This is the middle member of a two-stage vertical arm. It slides on a carriage behind it and guides an inner member in front. Datum: the rails' centreline, mid-depth and mid-length; u runs outward.

Rails, 15 wide and 700 long, M4 every 60: rear at y 24, centred at z 20; front at y -24, centred at z -5. Rail stops, on the front: M4 at u -3, z 357 and -367. Rack, 18 square and 565 long: on y 24, inner edge at u 70, centred at z 104, eight M4 at u 75, pitch 56.

An endless belt, 25 wide, runs at u 46 round 56 mm flanged pulleys at z ±347.5. Their axles stand on a face at u 22, on M8 screws, and need 6 mm of adjustment. Belt-clamp screws must be reachable at z -182 from the front and at z 172 from the back: four at each, at u 30 and 62, 12.5 above and below. End plates, 760 apart: M5 at u -22.5, 16.5, y ±18.5.

Loads: 1,350 N on the rack, 230 N m crosswise. 300 yearly.

Rails, rack and belt all run lengthwise, so one extrusion in 6063-T6 can locate them, once its seats are milled. A box, 50 x 48 mm, carries a rail front and back. The box alone takes the 230 N m at about 20 MPa.

A 6 mm fin reaches out between the belt's two runs to a thicker edge that holds the rack. Both rails and the rack lie against shoulders in the section. As extruded, these are true only to some tenths of a millimetre, too coarse for the rails and for the rack's mesh. So the die leaves 1 mm on the three seats and their shoulders, and after sawing they are milled to the drawn size, those of the rear rail and the rack in one clamping. The walls are 8 mm behind the rails for their M4 threads. Four round ports in the section are tapped M5 for the end plates.

After sawing to 760 mm, the fin is cut back 64 mm at each end to make room for the pulleys. Slots, 15 x 9 mm, in the box wall let each axle's M8 screw move 6 mm to tension the belt. Eight 9 mm holes through the fin let a key reach the belt clamps.

The part in FreeCAD (millimetres):

```python
"""Y1 middle stage. Drawn with x as the brief's u, then mirrored: on the finished part u runs toward -x."""

import math
import FreeCAD as App
import Part
from FreeCAD import Vector

RIGHT = Vector(1, 0, 0)
BACK = Vector(0, 1, 0)
FRONT = Vector(0, -1, 0)
UP = Vector(0, 0, 1)
DOWN = Vector(0, 0, -1)


def grid(first, second):
    return [(a, b) for a in first for b in second]


def both(half, middle=0):
    return middle - half, middle + half


def around(at, points):
    return [(at[0] + a, at[1] + b) for a, b in points]


def row(count, pitch, middle=0):
    return [middle + (k - (count - 1) / 2) * pitch for k in range(count)]


METRIC = {4: (0.7, 3.3), 5: (0.8, 4.2)}  # pitch, core
FLANGE_T = 15
TUBE_L = 520
BASE_Z = TUBE_L + 2 * FLANGE_T
BASE_H = 318
BASE_TOP_T = 11
BEAM_H = 91
BEAM_Z = BASE_Z + FLANGE_T + BASE_H + BASE_TOP_T
BEAM_TOP = BEAM_Z + BEAM_H
G20_HEIGHT = 30
G15_RAIL_W = 15
RAIL_PITCH = 60
BLOCK_SEAT = 1
Y_SHOULDER = (3, 2.5)
NARROW_CLAMP = grid(both(12.5), both(16))
CAR_T = 15
CAR_Z = BEAM_TOP + G20_HEIGHT - BLOCK_SEAT
DECK = CAR_Z + CAR_T
CROSS_H = 114
CROSS_Z = DECK + CROSS_H / 2
MODULE = 1.5
RACK_U = 70
RACK_SCREW_U = 75
RACK_SCREWS = row(8, 56)
PINION_Z = 166
MID_L, MID_D, MID_Z, MID_BOX, MID_EDGE = 760, 48, 1268, (-28, 22), 80
RACK_Z = CROSS_Z + PINION_Z + 25.5 * math.pi * MODULE - MID_Z  # a gap faces the pinion
MID_WEB, MID_FIN, MID_LAND, MID_NOTCH = 5, 6, 8, 64
MID_GROOVES, MID_GROOVE = both(8), (1.2, 3)
MID_PORTS = grid((-22.5, 16.5), both(18.5))
Y_RAIL_L, REAR_RAIL_Z, FRONT_RAIL_Z = 700, 20, -5
RAIL_STOPS = grid([-3], both(362, FRONT_RAIL_Z))
STAGE_BELT_U = 46
STAGE_PULLEYS = both(347.5)
AXLE_SLOT = (15, 9)
INNER_TOP = 1610
CARRIER_Z = -170


def rail_holes(length, middle=0):
    return row(math.ceil(length / RAIL_PITCH), RAIL_PITCH, middle)


def spots(way, level, points):
    """Places on the face that looks along way at that level; a point is the other two coordinates."""
    if way.z:
        return [(Vector(a, b, level), way) for a, b in points]
    return [(Vector(a, level, b), way) for a, b in points]


def drill(shape, places, d, depth):
    return shape.cut([Part.makeCylinder(d / 2, depth, at, way * -1) for at, way in places])


def tap(shape, places, size, depth, blind=False):
    shape = drill(shape, places, size, depth)
    if blind:
        pitch, core = METRIC[size]
        shape = drill(shape, places, core, depth + 2 * pitch)
    return shape


def outline(*corners):
    """A closed wire; a corner's third number is its radius."""
    points = [Vector(c[0], c[1], 0) for c in corners]
    joints = []
    for k, c in enumerate(corners):
        p = points[k]
        if len(c) < 3:
            joints.append((p,))
            continue
        a = (points[k - 1] - p).normalize()
        b = (points[(k + 1) % len(points)] - p).normalize()
        half = a.getAngle(b) / 2
        reach = c[2] / math.tan(half)
        middle = p + (a + b).normalize() * (c[2] / math.sin(half) - c[2])
        joints.append((p + a * reach, middle, p + b * reach))
    edges = []
    for k, joint in enumerate(joints):
        edges.append(Part.LineSegment(joints[k - 1][-1], joint[0]).toShape())
        if len(joint) == 3:
            edges.append(Part.Arc(*joint).toShape())
    return Part.Wire(edges)


def axle_slot(x, z, depth):
    """A slot that is long in z, cut along x."""
    length, width = AXLE_SLOT
    r, h = width / 2, (length - width) / 2
    wire = Part.Wire([
        Part.LineSegment(Vector(x, r, z - h), Vector(x, r, z + h)).toShape(),
        Part.Arc(Vector(x, r, z + h), Vector(x, 0, z + h + r), Vector(x, -r, z + h)).toShape(),
        Part.LineSegment(Vector(x, -r, z + h), Vector(x, -r, z - h)).toShape(),
        Part.Arc(Vector(x, -r, z - h), Vector(x, 0, z - h - r), Vector(x, r, z - h)).toShape(),
    ])
    return Part.Face(wire).extrude(RIGHT * depth)


def anchor_screws(z=0):
    return [(STAGE_BELT_U + b, z + a) for a, b in NARROW_CLAMP]


def middle_section():
    """A box for the two rails, and a fin between the belt's runs that carries the rack; each of the three has a shoulder."""
    (left, web), y, fin = MID_BOX, MID_D / 2, MID_FIN / 2
    shoulder_w, shoulder_h = Y_SHOULDER
    rail = G15_RAIL_W / 2
    half = [(web - MID_WEB, 13, 1), (11, 13, 1), (11, y - MID_LAND, 1), (-8, y - MID_LAND, 1), (-12, y - 4, 1), (-17, y - 4, 1), (-17, 13, 1), (left + 4, 13, 1)]
    grooves = []
    deep, wide = MID_GROOVE
    for v in MID_GROOVES[::-1]:
        grooves += [(left, v + wide / 2), (left + deep, v + wide / 2, 1), (left + deep, v - wide / 2, 1), (left, v - wide / 2)]
    outside = outline(
        (left, -y, 2),
        (rail, -y), (rail, -y - shoulder_h), (rail + shoulder_w, -y - shoulder_h), (rail + shoulder_w, -y),
        (web, -y, 1), (web, -fin, 1), (MID_EDGE, -fin, 2), (MID_EDGE, y),
        (RACK_U, y), (RACK_U, y + shoulder_h), (RACK_U - shoulder_w, y + shoulder_h),
        (RACK_U - shoulder_w, fin, 1), (web, fin, 1), (web, y, 1),
        (rail + shoulder_w, y), (rail + shoulder_w, y + shoulder_h), (rail, y + shoulder_h), (rail, y),
        (left, y, 2),
        *grooves)
    inside = outline(*half, *[(u, -v, r) for u, v, r in half[::-1]])
    ports = [Part.Wire(Part.Circle(Vector(u, v, 0), UP, METRIC[5][1] / 2).toShape()) for u, v in MID_PORTS]
    return Part.makeFace([outside, inside] + ports, "Part::FaceMakerBullseye")


web = MID_BOX[1]
section = middle_section().translated(Vector(0, 0, -MID_L / 2))
p = section.extrude(UP * MID_L)
for z in (-MID_L / 2, MID_L / 2 - MID_NOTCH):
    p = p.cut(Part.makeBox(MID_EDGE - web, 2 * MID_D, MID_NOTCH, Vector(web, -MID_D, z)))
p = p.cut([axle_slot(web - MID_WEB, z, MID_WEB) for z in STAGE_PULLEYS])
p = tap(p, spots(FRONT, -MID_D / 2, grid([0], rail_holes(Y_RAIL_L, FRONT_RAIL_Z)) + RAIL_STOPS) + spots(BACK, MID_D / 2, grid([0], rail_holes(Y_RAIL_L, REAR_RAIL_Z))), 4, MID_LAND)
p = tap(p, spots(BACK, MID_D / 2, around((RACK_SCREW_U, RACK_Z), grid([0], RACK_SCREWS))), 4, 9, blind=True)
p = drill(p, spots(BACK, MID_FIN / 2, anchor_screws(CROSS_Z - MID_Z) + anchor_screws(INNER_TOP + CARRIER_Z - MID_Z)), 9, MID_FIN)  # reach the belt clamps
p = tap(p, spots(UP, MID_L / 2, MID_PORTS) + spots(DOWN, -MID_L / 2, MID_PORTS), 5, 14)

result = p.removeSplitter().mirror(Vector(0, 0, 0), RIGHT)
Part.show(result)
```
